This part joins a microscope's body tube to its eyepiece and sets the mechanical tube length. The datum is the body tube's flat top face.

- Body tube: 36 mm outside, internal thread M30 x 0.75, 6 mm deep from the datum, then a clear relief down to 8.5 mm.
- Eyepiece: barrel 23.18 mm in diameter, reaching 28.3 mm below its shoulder. The shoulder is 25 mm across and must rest 48.5 mm above the datum. It slips in and out by hand without wobble.
- The light path must not reflect stray light.
- Pupils pull on the eyepiece to tilt the instrument: about 15 N sideways, 11 mm above the shoulder.
- Removable for cleaning.
- Dusty rooms, damp cloths. 20,000 a year.

Everything here is coaxial, so the part is turned from aluminium 6061. Black anodising protects it and darkens the bore in the same step.

The bore is 23.23 mm throughout, 0.05 mm over the eyepiece barrel. The tube's upper end is the eyepiece's seat, 48.5 mm above the flange face that meets the datum. This part therefore adds only one turned dimension to the tube length.

The outside is 25 mm, matching the eyepiece's shoulder, which leaves a 0.9 mm wall. The side pull bends it with 15 x 51.5 = 770 N·mm above the root, about 2 MPa.

Below the flange, a 1.5 mm relief is followed by a 4.5 mm length of M30 x 0.75, so the flange seats fully. The flange is 39.5 mm across, covers the joint and gives fingers an edge to unscrew by. A concave root leads from it into the tube.

CAD program (CadQuery, mm):

```python
"""Eyepiece tube."""

import cadquery as cq

SHOULDER_Z, TUBE_LENGTH = 148, 160
EYEPIECE_BORE = 23.23
TUBE_Z = (167.5, 259.5)
TOP_THREAD = 30
TOP_THREAD_L = 6
DRAW_D, FLANGE_D, FLANGE_H, COVE_D, COVE_H = 25, 39.5, 3.5, 27.5, 8

DRAW_L = SHOULDER_Z + TUBE_LENGTH - TUBE_Z[1]

# The section of the tube about z, from corners (radius, z)
flange_rim = (FLANGE_D / 2, FLANGE_H)
cove_foot = (COVE_D / 2 + 1.25, FLANGE_H + 0.8)
cove_top = (COVE_D / 2, COVE_H)

half_section = (
    cq.Sketch()
    .polygon([
        (EYEPIECE_BORE / 2, -TOP_THREAD_L),
        (TOP_THREAD / 2 - 0.5, -TOP_THREAD_L),
        (TOP_THREAD / 2, -TOP_THREAD_L + 0.5),
        (TOP_THREAD / 2, -1.5),
        (TOP_THREAD / 2 - 0.6, -1.5),
        (TOP_THREAD / 2 - 0.6, 0),
        (FLANGE_D / 2 - 0.3, 0),
        (FLANGE_D / 2, 0.3),
        flange_rim,
        cove_foot,
        cove_top,
        (DRAW_D / 2, COVE_H),
        (DRAW_D / 2, DRAW_L - 0.2),
        (DRAW_D / 2 - 0.2, DRAW_L),
        (EYEPIECE_BORE / 2, DRAW_L),
        (EYEPIECE_BORE / 2, -TOP_THREAD_L),
    ])
    .vertices(cq.selectors.NearestToPointSelector((*flange_rim, 0))).fillet(0.8).reset()
    .vertices(cq.selectors.NearestToPointSelector((*cove_foot, 0))).fillet(2.5).reset()
    .vertices(cq.selectors.NearestToPointSelector((*cove_top, 0))).fillet(0.5).reset()
)

tube = cq.Workplane("XZ").placeSketch(half_section).revolve(360, (0, 0, 0), (0, 1, 0))

result = tube
```
